Volume is 200 a year. The piece is the rotating forearm of a robot, between its spindle and its wrist.

Datum: the spindle's front face. There, a spigot of 109.95 mm stands 5 mm proud, with twelve M10 threads on 174 mm, right through the spindle's 20 mm flange. The elbow housing, which doesn't turn with it, is 4 mm behind that flange. The wrist's rear face is 690 mm ahead. It has a 130.05 mm bore, 14 mm deep, and ten M8 threads, 19 mm deep, on 150 mm. Both joints must be oil-tight, and their screws go in from the forearm's side.

A 31 mm drive tube turns along the axis. Its front ball bearing, 55 mm outside and 13 mm wide, sits from 685 to 698 mm.

The wrist weighs 25 kg, centred 980 mm ahead of the datum. The 40 kg load is centred 1,365 mm ahead. Hard braking multiplies both by 2.8. Peak twist is 464 N m.

With the load far ahead, this is a bending beam that has to stay stiff. I sand cast it in ductile iron round one core, then turn the flanges and bore the seats.

The body tapers from 148 mm at the rear, where bending is greatest, to 112 mm, with walls of 7 to 8 mm. Where the narrow part begins, 510 mm ahead, bending is 392 × 0.855 + 245 × 0.47 = 450 N m. That is 8 MPa at rest and 22 MPa in hard braking.

Both flanges are 18 mm thick. The rear one is 196 mm across and the front one 170 mm, and the body between is slim enough for the screw heads to sit behind them.

The rear bore centres on the spigot and has an O-ring gland at its mouth. In front, an 8 mm spigot of 129.95 mm enters the wrist and carries an O-ring groove. The bearing seat is bored into that spigot, slightly under 55 mm for a light press fit.

CAD program (build123d, mm):

```python
"""Forearm tube, along z, with the wrist toward +z. The datum, the spindle's front face, is at z = 290."""

import functools
import math
from collections import namedtuple
from build123d import *

Flat = namedtuple("Flat", "side level outline stock open", defaults=[5, False])  # open: nothing else stands as high
Pocket = namedtuple("Pocket", "side level outline depth lead cored", defaults=[0, 0])  # lead: chamfer of a seat; cored: diameter as cast
Groove = namedtuple("Groove", "side level outline width depth")  # for an O-ring; outline: its middle line
Drilled = namedtuple("Drilled", "side level spots d depth")
Reamed = namedtuple("Reamed", "side level spots d depth")
Tapped = namedtuple("Tapped", "side level spots d depth pitch", defaults=[None])
EDGE = 0.5  # chamfer of turned edges and seats
Bearing = namedtuple("Bearing", "kind bore outside width grams")


def polar(radius, angle, a=0, b=0):
    return a + radius * math.cos(math.radians(angle)), b + radius * math.sin(math.radians(angle))


def ring_of(count, d, a=0, b=0, start=None):
    return [polar(d / 2, (180 / count if start is None else start) + 360 * k / count, a, b) for k in range(count)]


def disc(d, a=0, b=0):
    return [(a, b, d / 2)]


def grown(outline, by):
    return [(a, b, radius + by) for a, b, radius in outline]


STOCK = 3
PRESS = 0.02
LIGHT_PRESS = 0.012
SMALL_SEAT = 55
PILOT_PLAY = 0.05
PAST_REAMER = 0.5
CORD = 2
SQUEEZED = 0.78
GLAND = 1.35
PITCH = {3: 0.5, 4: 0.7, 5: 0.8, 6: 1, 8: 1.25, 10: 1.5, 12: 1.75, 16: 2}
CLEAR = {3: 3.4, 4: 4.5, 5: 5.5, 6: 6.6, 8: 9, 10: 11, 12: 13.5, 16: 17.5}
TUBE_BEARING = Bearing("sealed deep groove ball bearing 6006-2RS", 30, 55, 13, 115)


def bore_for(bearing, aluminium=False):
    """Aluminium grows away from the ring when it is warm, so its seats are tighter."""
    return bearing.outside - (PRESS if bearing.outside > SMALL_SEAT else LIGHT_PRESS) - aluminium * round(0.0003 * bearing.outside, 2)


def sealed_seat(side, level, d, depth, a=0, b=0, lead=EDGE, cored=0, gap=0):
    """A pilot's bore, with the gland of an O-ring round its mouth. gap: what stays open between the two faces."""
    deep = SQUEEZED * CORD - gap
    return [Pocket(side, level, disc(d + 2 * GLAND * CORD, a, b), deep, 0, cored),
            Pocket(side, level - deep * (1 if side[0] == "+" else -1), disc(d, a, b), depth - deep, lead, cored)]


TUBE_FLANGE_D, TUBE_PILOT, TUBE_REAR, TUBE_FRONT, FLANGE_T = 196, 110, 290, 980, 18
TUBE_REAR_SPOTS, TUBE_FRONT_SPOTS, WRIST_FLANGE_D, WRIST_PILOT = ring_of(12, 174), ring_of(10, 150), 170, 130
FOREARM_TUBE, FOREARM_WALL = [(148, TUBE_REAR + FLANGE_T), (148, 320), (112, 800), (112, TUBE_FRONT - FLANGE_T)], 7
SPIGOT_L = 8
O_RING = (125, 3)
REAR_FLANGE, FRONT_FLANGE = [(TUBE_FLANGE_D, TUBE_REAR, TUBE_REAR + FLANGE_T)], [(WRIST_FLANGE_D, TUBE_FRONT - FLANGE_T, TUBE_FRONT), (WRIST_PILOT - PILOT_PLAY, TUBE_FRONT, TUBE_FRONT + SPIGOT_L)]
O_RING_GROOVE = (O_RING[0] + 0.2, TUBE_FRONT + 2, TUBE_FRONT + 6)
FOREARM_CUTS = [*sealed_seat("-Z", TUBE_REAR, TUBE_PILOT, 6, cored=104), Pocket("+Z", TUBE_FRONT + SPIGOT_L, disc(bore_for(TUBE_BEARING)), TUBE_BEARING.width, EDGE, 46),
                Drilled("-Z", TUBE_REAR, TUBE_REAR_SPOTS, CLEAR[10], FLANGE_T + 1), Drilled("+Z", TUBE_FRONT, TUBE_FRONT_SPOTS, CLEAR[8], FLANGE_T + 1)]
WAYS = {"+X": (1, 0, 0), "-X": (-1, 0, 0), "+Y": (0, 1, 0), "-Y": (0, -1, 0), "+Z": (0, 0, 1), "-Z": (0, 0, -1)}
LOW = (Align.CENTER, Align.CENTER, Align.MIN)


def point(side, level, a=0, b=0):
    return Vector({"X": (level, a, b), "Y": (a, level, b), "Z": (a, b, level)}[side[1]])


def plane(side, level=0, a=0, b=0):
    """The plane across an axis at that level, facing that side."""
    return Plane(point(side, level, a, b), x_dir=(0, 1, 0) if side[1] == "X" else (1, 0, 0), z_dir=WAYS[side])


def on(side, level=0, a=0, b=0):
    return plane(side, level, a, b).location


def rim(outline):
    """The arcs (circle, start, sweep) on which a band round the outline's circles lies, counter-clockwise."""
    outermost = [max(outline, key=lambda c: polar(c[0], angle)[0] + polar(c[1], angle)[1] + c[2]) for angle in (k + 0.5 for k in range(360))]
    circles = [c for c, before in zip(outermost, outermost[-1:] + outermost) if c != before]
    leave = [math.degrees(math.atan2(q[1] - p[1], q[0] - p[0]) - math.acos((p[2] - q[2]) / math.dist(p[:2], q[:2]))) for p, q in zip(circles, circles[1:] + circles[:1])]
    return [(circle, leave[k - 1], (leave[k] - leave[k - 1]) % 360) for k, circle in enumerate(circles)]


def hull(outline, side="+Z", level=0):
    """The face that a band round the outline's circles encloses."""
    if len(outline) == 1:
        return Face(Wire.make_circle(outline[0][2], plane(side, level, *outline[0][:2])))
    arcs, edges, spot = rim(outline), [], lambda circle, angle: point(side, level, *polar(circle[2], angle, *circle[:2]))
    for (circle, start, sweep), (following, *_) in zip(arcs, arcs[1:] + arcs[:1]):
        edges += [Edge.make_three_point_arc(*(spot(circle, start + k * sweep / 2) for k in range(3))), Edge.make_line(spot(circle, start + sweep), spot(following, start + sweep))]
    return facing(Face(Wire(edges)), side)


def facing(face, side):
    return face if face.normal_at().dot(Vector(WAYS[side])) > 0 else -face


def prism(side, level, outline, height, draft=0, mode=Mode.ADD):
    """Extrudes an outline from a level toward a side."""
    extrude(hull(outline, side, level), amount=height, taper=draft, mode=mode)


def thread_pitch(cut):
    return cut.pitch or PITCH[cut.d]


def machine(cuts):
    """Takes the machined features off the piece that is being built."""
    for cut in cuts:
        if isinstance(cut, Flat):
            prism(cut.side, cut.level, cut.outline, cut.stock, mode=Mode.SUBTRACT)
        elif isinstance(cut, Pocket):
            extrude(hull(cut.outline, cut.side, cut.level), amount=-cut.depth, mode=Mode.SUBTRACT)
            if cut.lead:
                (a, b, radius), = cut.outline
                with Locations(on(cut.side, cut.level, a, b) * Pos(0, 0, -cut.lead)):
                    Cone(radius, radius + cut.lead, cut.lead, align=LOW, mode=Mode.SUBTRACT)
        elif isinstance(cut, Groove):
            outer, inner = (hull(grown(cut.outline, way * cut.width / 2), cut.side, cut.level) for way in (1, -1))
            extrude(facing(Face(outer.outer_wire(), [inner.outer_wire()]), cut.side), amount=-cut.depth, mode=Mode.SUBTRACT)
        else:
            with Locations(*(on(cut.side, cut.level, *spot) * Rot(180, 0, 0) for spot in cut.spots)):
                Cylinder(cut.d / 2, cut.depth, align=LOW, mode=Mode.SUBTRACT)
                if isinstance(cut, Tapped):
                    Cylinder((cut.d - thread_pitch(cut)) / 2, cut.depth + 2 * thread_pitch(cut), align=LOW, mode=Mode.SUBTRACT)
                elif isinstance(cut, Reamed):
                    Cylinder(round(cut.d - 0.2, 1) / 2, cut.depth + PAST_REAMER, align=LOW, mode=Mode.SUBTRACT)


def contour(steps, inside=False, gear=None, edge=EDGE):
    """The (radius, z) corners of a row of steps, with their outer edges chamfered."""
    way, corners = -1 if inside else 1, []
    for k, (d, z0, z1) in enumerate(steps):
        for z, other, into in ((z0, k - 1, 1), (z1, k + 1, -1)):
            proud = not 0 <= other < len(steps) or way * (d - steps[other][0]) > 2 * edge
            pair = [(d / 2 - way * edge, z), (d / 2, z + into * edge)] if proud and not (gear and (z0, z1) == gear[2:]) else [(d / 2, z)]
            corners += pair[::into]
    return corners


def spin(corners, mode=Mode.ADD):
    """Revolves (radius, z) corners about z."""
    revolve(Face(Wire.make_polygon([(r, 0, z) for r, z in corners])), Axis.Z, mode=mode)


def to_axis(corners):
    return [(0, corners[0][1]), *corners, (0, corners[-1][1])]


@functools.cache
def forearm_core():
    (rear, _), _, (neck, waist), (_, front) = FOREARM_TUBE
    with BuildPart() as core:
        spin(to_axis([(TUBE_PILOT / 2 - STOCK, TUBE_REAR - 60), (TUBE_PILOT / 2 - STOCK, TUBE_REAR + 12), (rear / 2 - FOREARM_WALL - 1, TUBE_REAR + 34),
                      (neck / 2 - FOREARM_WALL, waist), (neck / 2 - FOREARM_WALL, front - 10), (23, front + 6), (23, TUBE_FRONT + 70)]))
    return core.part


with BuildPart() as tube:
    body = [(d / 2, z) for d, z in ((TUBE_FLANGE_D, TUBE_REAR + FLANGE_T), *FOREARM_TUBE, (WRIST_FLANGE_D, TUBE_FRONT - FLANGE_T))]
    spin(to_axis([*contour(REAR_FLANGE)[:-2], *body, *contour(FRONT_FLANGE)[2:]]))
    d, start, end = O_RING_GROOVE
    spin([(d / 2, start), (WRIST_PILOT, start), (WRIST_PILOT, end), (d / 2, end)], Mode.SUBTRACT)
    add(forearm_core(), mode=Mode.SUBTRACT)
    machine(FOREARM_CUTS)

result = tube.part
```
